What it does: keeps a full plastic fuel tank, about 310 kg, from sliding down a sloping floor, and anchors the front ends of its two hold-down straps.

- Floor: steel, falling 21° toward the front. Side wall: steel, upright, beside the tank. Welding to both is allowed.
- Tank: flat upright front face, from 10 to 380 mm out from the wall, then a bevelled corner.
- A rubber pad, 330 × 60 × 5 mm, goes between tank and stop.
- Strap studs: M12, at 120 and 290 mm from the wall. They come down 41 mm ahead of the tank's face, leaning 4° away from it, and are tightened by nuts from below. Their seat lies about 140 mm above the floor.
- Loads: the tank's downhill push of 1.1 kN, several times that over bumps, and the studs' upward pull.
- Diesel, dust, vibration.
- 50 a year.

One folded piece can do both jobs. It is a C-section open to the front: a foot on the floor, an upright face behind the pad, and a flange on top for the studs. The open side leaves the nuts within reach of a spanner.

At 310 kg on 21° the tank pushes with 3.04 kN × 0.36 = 1.1 kN. The face is only about 130 mm high and is held at the foot and at the wall, so 6.4 mm S235 has a wide margin for bumps.

The flange is folded 4° off level, square to the studs, so the washers seat flat and the studs are not bent. It is 56 mm deep. The 13.5 mm holes lie about 37 mm from the face, clear of the bend, with some 12 mm of steel to the edge.

The stop is 370 mm long and ends just before the tank's bevelled corner. Laser cutting and two bends need no special tools.

The part in CadQuery (millimetres):

```python
"""Tank stop, drawn where it sits in the vehicle: x runs outward from the vehicle's middle, and the wall's face lies at 709.53.
The front is toward -y, and the tank's face lies at -990; z is the height over the ground."""

import math
import cadquery as cq


def polar(radius, degrees, centre=(0, 0)):
    return centre[0] + radius * math.cos(math.radians(degrees)), centre[1] + radius * math.sin(math.radians(degrees))


T2 = 2.28
T6 = 6.35
T10 = 9.53
BEND_RADIUS = 1.5  # inside, times the thickness
SKIN_DEEP = 8  # reach of a cut through one face of a folded sheet
CLEAR = {3: 3.4, 5: 5.5, 6: 6.6, 8: 9, 10: 11, 12: 13.5, 16: 17.5, 20: 22}  # ISO 273; a hole at the screw's own size is tapped
LEFT = (1, 0, 0)
POD_X = 700
POD_WALL = T10
POD_FLOOR_SLOPE = 0.39
FLOOR_ALONG = cq.Vector(1, POD_FLOOR_SLOPE).normalized()  # side view: (y, z)
FLOOR_AT = cq.Vector(POD_X + POD_WALL, -1125, 780)
TANK_YS = (-990, 200)
TANK_TOP = 1585
TANK_R = 30
TANK_BROW = ((-990, 1485), (-670, TANK_TOP))
STRAP_XS = (830, 1000)
STRAP_LEANS = (4, 3)
LINER = (56, 4)
RUBBER_SQUEEZE = 0.5
STRAP_STUD = (12, 150, 80)
TANK_STOP_END, TANK_STOP_TOP, TANK_STOP_LEGS, TANK_PAD = 1080, 960, (50, 56), (330, 60, 5)  # its foot and flange; the pad


def floor_z(y):
    return FLOOR_AT.z + (y - FLOOR_AT.y) * POD_FLOOR_SLOPE


def mitre(n, m):
    """From a corner to where its two sides meet when each moves out by 1 along its normal."""
    return (n + m) * (1 / (1 + n.dot(m)))


def left_of(direction):
    return cq.Vector(-direction.y, direction.x)


def round_tank(gap):
    """The front corner of a strap's way over the tank, at a gap from it, and the direction of its front leg, in side view."""
    brow = math.degrees(math.atan2(TANK_BROW[1][1] - TANK_BROW[0][1], TANK_BROW[1][0] - TANK_BROW[0][0]))
    face, leg, slope = (cq.Vector(*polar(1, a)) for a in (180, 180 - STRAP_LEANS[0], 90 + brow))
    corner = cq.Vector(*TANK_BROW[0]) - mitre(face, slope) * TANK_R + mitre(leg, slope) * (TANK_R + gap)
    return corner, left_of(leg)


STRAP_GAP = LINER[1] - RUBBER_SQUEEZE

# Where the studs' axes meet the top of the tank stop's flange
corner, down = round_tank(STRAP_GAP + T2)
point = corner + down * ((TANK_STOP_TOP - corner.y) / down.y)
seat = cq.Plane(origin=(0, point.x, point.y), xDir=LEFT, normal=(0, -down.x, -down.y))

# The outside of the sheet in side view; the metal lies to the left of the line
(foot, flange), y = TANK_STOP_LEGS, TANK_YS[0] - TANK_PAD[2] + RUBBER_SQUEEZE
back = left_of(down)
heel, brow = cq.Vector(y, floor_z(y)), point + back * ((y - point.x) / back.x)
line = [heel - FLOOR_ALONG * foot, heel, brow, brow - back * flange]
n_foot, n_wall, n_flange = (left_of((q - p).normalized()) for p, q in zip(line, line[1:]))
inside = [
    line[0] + n_foot * T6,
    heel + mitre(n_foot, n_wall) * T6,
    brow + mitre(n_wall, n_flange) * T6,
    line[3] + n_flange * T6,
]

part = (
    cq.Workplane("YZ", origin=(FLOOR_AT.x, 0, 0))
    .polyline([(p.x, p.y) for p in line + inside[::-1]])
    .close()
    .extrude(TANK_STOP_END - FLOOR_AT.x)
)

# Bends, inside and outside
part = part.edges("|X").edges(">>Y[-2]").fillet(BEND_RADIUS * T6)
part = part.edges("|X").edges(">>Y").fillet(BEND_RADIUS * T6 + T6)

studs = (
    cq.Workplane(seat)
    .pushPoints([(x, 0) for x in STRAP_XS])
    .circle(CLEAR[STRAP_STUD[0]] / 2)
    .extrude(SKIN_DEEP, both=True)
)

result = part.cut(studs)
```
